- Job: the hinge pin of a sprung wheel arm on an indoor robot. It stands out of a fixed block on one side only.
- Block: aluminium, with a 12 H7 seat 23 deep. A 6.6 mm hole continues through the last 5 mm to the outer face.
- Arm: 33.75 mm wide over the flanges of two dry PTFE-lined bushes made for a 12 f7 shaft. It needs 0.25 mm of end float and must not slide off.
- Motion: swings 5° down and 6.5° up, all day, without grease.
- Load: up to 30 N m of bending where the pin leaves the block, with the wheel scrubbing sideways.
- Floors are wet-mopped close by.
- 3,000 a year.

Dry bushes last only on a hard, smooth shaft that does not rust. I start from hardened shafting, grind it to 11.95 and add 10 µm of hard chrome, which brings it to 11.97, inside f7.

The length follows from the stack: 23 in the block, 33.75 of arm and 0.25 of float make 57 mm.

Both ends are tapped M6. A screw through the block's 6.6 hole draws the pin into its seat; one at the free end holds a washer that keeps the arm on. The drilling at the block end stops about 3 mm short of the block's face, so the most loaded section is solid. There 30 N m on π x 11.95³ / 32 = 168 mm³ gives 179 MPa, which is modest for this steel. Chamfers of 0.5 lead the pin into seat and bushes.

The part in FreeCAD (millimetres):

```python
"""Pivot pin. One thread draws it into its seat, the other holds the washer that keeps the carrier on."""

import math
import FreeCAD as App
import Part
from FreeCAD import Vector

TAP_DRILL = {3: 2.5, 4: 3.3, 5: 4.2, 6: 5, 8: 6.8}
DRILL_POINT = 140
LEAD_IN = 0.5
END_THREAD = {5: (15, 18), 6: (15, 19), 8: (18, 23)}  # depths of thread and drill in blind holes
BAR_W = 31.75
BUSH_WALL = 1
END_FLOAT = 0.25
PIN_D, PIN_PLAY, PIN_SEAT = 12, 0.05, 23  # once chromed it is 11.97, the f7 that the bushes are made for
PIN_OUT = BAR_W + 2 * BUSH_WALL + END_FLOAT
PIN_L = PIN_SEAT + PIN_OUT
BELOW = App.Rotation(Vector(1, 0, 0), 180)


def turned(*points):
    """A solid of revolution about Z through (r, z) corners."""
    corners = [Vector(r, 0, z) for r, z in points]
    face = Part.Face(Part.makePolygon(corners + corners[:1]))
    return face.revolve(Vector(0, 0, 0), Vector(0, 0, 1), 360)


def end_thread(size):
    """A blind tapped hole that goes down from z = 0, with its lead-in and the drill's point."""
    thread, depth = END_THREAD[size]
    core = TAP_DRILL[size] / 2
    point = core / math.tan(math.radians(DRILL_POINT / 2))
    return turned((0, 0), (size / 2 + LEAD_IN, 0), (size / 2, -LEAD_IN), (size / 2, -thread), (core, -thread), (core, -depth), (0, -depth - point))


pin = Part.makeCylinder((PIN_D - PIN_PLAY) / 2, PIN_L)
pin = pin.makeChamfer(LEAD_IN, [e for e in pin.Edges if isinstance(e.Curve, Part.Circle)])
hole = end_thread(6)
pin = pin.cut(hole.translated(Vector(0, 0, PIN_L)))
pin = pin.cut(hole.transformed(App.Placement(Vector(0, 0, 0), BELOW).toMatrix()))

result = pin
Part.show(result)
```
